An ankle trainer's push rod is anchored at its rear in a fork of two mirrored halves; design the near half. Measure from the pin's axis, the deck's top and the middle plane.

The pin is 6 mm, 36 mm above the deck. The rod's end eye is 20 mm wide and 9 mm in radius, and the halves stand 21 mm apart. An 8 mm spacer with 3 mm spigots, 1.3 mm long, joins them 18 mm below the pin. The actuator's housing begins 16 mm ahead of the pin, with its underside 16 mm above the deck.

The deck offers M5 threads 27 mm from the middle, 53 mm ahead of the pin and 1 mm behind it. A cable duct of 24 mm stands 2 mm out of the deck, 27 mm ahead and 42 mm to the side.

The rod pushes or pulls with up to 530 N, half of it here. Yearly need: 1,500.

Half the rod's force, 265 N, acts 36 mm above the deck and tries to tip the bracket. The two screws are 54 mm apart, so the one that is pulled sees about 265 × 36 / 54 = 177 N from that, which is little for M5.

An angle of 3 mm S235 does the job: a foot 72 mm long on the deck and an upright beside the rod's eye. The upright is only 13 mm high under the actuator's housing, which clears it by 3 mm. Behind the housing it rises to a lug of 9 mm radius round the pin. Bearing pressure there is 265 / (6 × 3) = 15 MPa.

The foot's outer edge has a round bite of 13 mm radius, so the cable duct passes with 1 mm to spare. A blind seat, 3.2 mm wide and 1.5 mm deep, locates the spacer's spigot for welding.

The plate is laser-cut and bent once. The pin's hole is reamed through both halves after they are welded together, since two separate bends would not line up.

The model, in CadQuery:

```python
"""Near rear bracket. x runs backward from a point 293 ahead of the pin's axis, y from the middle plane (this half lies at -y), z up from the deck's top."""

from math import asin, atan2, cos, degrees, hypot, radians, sin
import cadquery as cq

REAR_X, REAR_Z = 293, 36  # rear pin of the actuator
CLEAR = {3: 3.4, 4: 4.5, 5: 5.5, 7: 7.2, 8: 8.2, 12: 12.2}
PLATE_T = 3
FORK_GAP, FORK_FLANGE, FORK_SCREW_Y = 21, 35, 27  # the fork's gap; the foot's outer edge and its screws, from the middle plane
STAY_SPIGOT = 3
STAY_SEAT = 1.5
BRACKET_FROM, BRACKET_TO, BRACKET_RIM, BRACKET_SCREWS, BRACKET_STAY = 231, 303, 13, (240, 294), (REAR_X, 18)
PIN_D = 6
CHIMNEY, CHIMNEY_D = (266, -42), 24  # cable duct: its centre and diameter
LUG_R = 9
HOUSING_FROM = 16


def polar(r, angle, centre=(0, 0)):
    return centre[0] + r * cos(radians(angle)), centre[1] + r * sin(radians(angle))


def straight(a, b):
    """The ends of the straight between two circles (x, y, r; r > 0 turns left, 0 is a corner)."""
    heading = degrees(atan2(b[1] - a[1], b[0] - a[0]) - asin((b[2] - a[2]) / hypot(b[0] - a[0], b[1] - a[1])))
    return polar(a[2], heading - 90, a), polar(b[2], heading - 90, b)


def fork_angle():
    """The bent foot of a clevis cheek."""
    inner, bend = FORK_GAP / 2, 2 * PLATE_T
    return (
        cq.Workplane("YZ", origin=(BRACKET_FROM, 0, 0))
        .moveTo(-inner, bend + 1)
        .lineTo(-inner, bend)
        .tangentArcPoint((-inner - bend, 0), relative=False)
        .lineTo(-FORK_FLANGE, 0)
        .lineTo(-FORK_FLANGE, PLATE_T)
        .lineTo(-inner - bend, PLATE_T)
        .tangentArcPoint((-inner - PLATE_T, bend), relative=False)
        .lineTo(-inner - PLATE_T, bend + 1)
        .close()
        .extrude(BRACKET_TO - BRACKET_FROM)
    )


def cheek():
    """The upright plate with the pin's lug."""
    bend = 2 * PLATE_T
    lug = (REAR_X, REAR_Z, LUG_R)
    hollow = (REAR_X - HOUSING_FROM, BRACKET_RIM + 4, -4)
    _, lug_start = straight((BRACKET_TO, BRACKET_RIM, 0), lug)
    lug_end, hollow_start = straight(lug, hollow)
    return (
        cq.Workplane("XZ", origin=(0, -FORK_GAP / 2, 0))
        .moveTo(BRACKET_FROM, bend)
        .lineTo(BRACKET_TO, bend)
        .lineTo(BRACKET_TO, BRACKET_RIM)
        .lineTo(*lug_start)
        .threePointArc((REAR_X, REAR_Z + LUG_R), lug_end)
        .lineTo(*hollow_start)
        .tangentArcPoint((hollow[0], BRACKET_RIM), relative=False)
        .lineTo(BRACKET_FROM, BRACKET_RIM)
        .close()
        .extrude(PLATE_T)
    )


screws = cq.Workplane("XY").pushPoints([(x, -FORK_SCREW_Y) for x in BRACKET_SCREWS]).circle(CLEAR[5] / 2).extrude(PLATE_T)
duct = cq.Workplane("XY").center(*CHIMNEY).circle(CHIMNEY_D / 2 + 1).extrude(PLATE_T)  # the near one passes the cable duct
pin = cq.Workplane("XZ", origin=(0, -FORK_GAP / 2, 0)).center(REAR_X, REAR_Z).circle(PIN_D / 2).extrude(PLATE_T)
stay = cq.Workplane("XZ", origin=(0, -FORK_GAP / 2, 0)).center(*BRACKET_STAY).circle((STAY_SPIGOT + 0.2) / 2).extrude(STAY_SEAT)

result = fork_angle().union(cheek()).cut(screws).cut(duct).cut(pin).cut(stay)
```
